- Purpose: holds four cable bundles in place on the deck of a robot's turning column, behind the pipe through which cables come up.
- Datum: midpoint between two M6 threads, 110 mm apart across the column, in flat pads on the deck. Forward is toward the pipe.
- Upright bundles, to be tied 176 mm above the pads: one of 14 mm, 16 mm forward on the centre line; one of 15 mm, 33.5 mm forward and 36 mm to the left.
- Bundles running across, to be tied 100 mm up: one of 12 mm, 17 mm forward and 44 mm to the left; one of 7 mm, 19.5 mm forward and 44 mm to the right.
- The pipe's wall begins 31 mm forward of the datum.
- A fitter may pull a bundle with 100 N. Otherwise it carries only cable weight, while the column swings.
- Indoors, with oil mist. 300 a year.

Three bundles lie behind one plane and the fourth in front of it, so a single upright sheet can hold all four. I put its front face 26 mm forward of the threads, which leaves 5 mm to the pipe.

One bend makes foot and upright from one laser-cut blank. The foot runs back from the upright, away from the pipe, and has two 6.6 mm holes 110 mm apart. The upright is 134 mm wide and 190 mm high.

Each bundle lies between two slots of 12 × 5 mm for a cable tie. The slots stand upright at 176 mm and lie flat at 100 mm, along the cables they hold.

The sheet is 3 mm S355. A pull of 100 N at 176 mm gives 17.6 N m at the bend, or 88 MPa over the full width. The outer corners are rounded by 8 mm at the top, where hands and cables pass.

CAD program (FreeCAD, mm):

```python
"""Cable post. X is forward and Y is left. The origin lies on the upright's front face, level with the pads, 26 forward of the brief's datum.
TURRET_POST_X (the threads) and POST_FACE (the upright's front face) count from the pipe's axis."""

import math
import FreeCAD as App
import Part
from FreeCAD import Vector

X = Vector(1, 0, 0)
Y = Vector(0, 1, 0)
Z = Vector(0, 0, 1)
SIDES = (-1, 1)

POST_BOLT_PITCH = 110
TURRET_POST_X = -66
POST_FACE, POST_HEIGHT, POST_TIES, SIDE_TIES, BRANCH_TIE = -40, 190, 176, (100, 44), 36
FOOT_END = -42

t, half = 3, 134 / 2


def tie_slots(places, width, height):
    """Slots through the upright for cable ties, centred on each (y, z)."""
    slots = []
    for y, z in places:
        slot = Part.makeBox(t, width, height, Vector(-t, y - width / 2, z - height / 2))
        corners = [e for e in slot.Edges if abs(e.CenterOfMass.x + t / 2) < 1e-3]
        slots.append(slot.makeFillet(1, corners))
    return slots


def bend(radius, start, end):
    """A quarter arc about the bend's axis, in the side outline's plane."""
    leg = radius * math.sqrt(0.5)
    return Part.Arc(start, Vector(-2 * t + leg, -half, 2 * t - leg), end).toShape()


# One slot on each side of a bundle
POST_SLOTS = tie_slots([(y, POST_TIES) for y in (-10, 10, BRANCH_TIE - 8, BRANCH_TIE + 8)], 5, 12)
POST_SLOTS += tie_slots([(side * SIDE_TIES[1], SIDE_TIES[0] + 8 * s) for side in SIDES for s in SIDES], 12, 5)

# A bracket with one bend along Y: its foot lies on z = 0 toward -X, its upright rises at x = 0
outer = [Vector(-2 * t, -half, 0), Vector(0, -half, 2 * t)]
inner = [Vector(-t, -half, 2 * t), Vector(-2 * t, -half, t)]
upright = Part.makePolygon([outer[1], Vector(0, -half, POST_HEIGHT), Vector(-t, -half, POST_HEIGHT), inner[0]])
foot = Part.makePolygon([inner[1], Vector(FOOT_END, -half, t), Vector(FOOT_END, -half, 0), outer[0]])
outline = Part.Wire([bend(2 * t, *outer), *upright.Edges, bend(t, *inner), *foot.Edges])
bracket = Part.Face(outline).extrude(Y * (2 * half))

# Outer corners of the foot and of the upright
corners = [e for e in bracket.Edges
           if abs(e.CenterOfMass.x - FOOT_END) < 1e-3 and abs(abs(e.CenterOfMass.y) - half) < 1e-3]
bracket = bracket.makeFillet(5, corners)
corners = [e for e in bracket.Edges
           if abs(e.CenterOfMass.z - POST_HEIGHT) < 1e-3 and abs(abs(e.CenterOfMass.y) - half) < 1e-3]
bracket = bracket.makeFillet(8, corners)

foot_holes = [Part.makeCylinder(6.6 / 2, t, Vector(TURRET_POST_X - POST_FACE, s * POST_BOLT_PITCH / 2, 0), Z)
              for s in SIDES]
for cutter in foot_holes + POST_SLOTS:
    bracket = bracket.cut(cutter)

result = bracket
Part.show(result)
```
